Close the top of a hollow steel column that houses a positioner's motor and gears. The column is 400 mm square outside, with 24 mm outside corner radii and 8 mm walls. Its top edge is level, 1,069 mm above the floor. It consists of two channels that meet on both sides, 340 mm behind the front, and the lid should tie them together there.

Spatter, dust and dripping water must stay out. Nothing is mounted on top, and the motor is serviced through a door at the back, so the lid never has to come off. Nothing may overhang the column's sides. Each station has two columns: 400 lids a year.

Since it never comes off, the lid can be welded all round, which seals the column and joins its two halves. A flat laser-cut plate of 6 mm S235 does this without bends or holes.

It is 394 mm square, with 21 mm corner radii, so its edge lies 3 mm inside the column's outline everywhere. That ledge gives a fillet weld somewhere to lie, and nothing stands out past the sides. The plate still rests on 5 mm of the 8 mm wall, so it cannot drop in while it is tacked.

CAD program (CadQuery, mm):

```python
"""Column lid. z = 0 is the column's top edge, 1,069 mm above the floor; x = 0 is the column's front, and its back lies toward -x."""

import cadquery as cq

COLUMN = 400
COLUMN_R = 24
COLUMN_LID_T = 6
INSET = 3

lid = (
    cq.Workplane("XY", origin=(-COLUMN / 2, 0, 0))
    .rect(COLUMN - 2 * INSET, COLUMN - 2 * INSET)
    .extrude(COLUMN_LID_T)
    .edges("|Z")
    .fillet(COLUMN_R - INSET)
)

result = lid
```
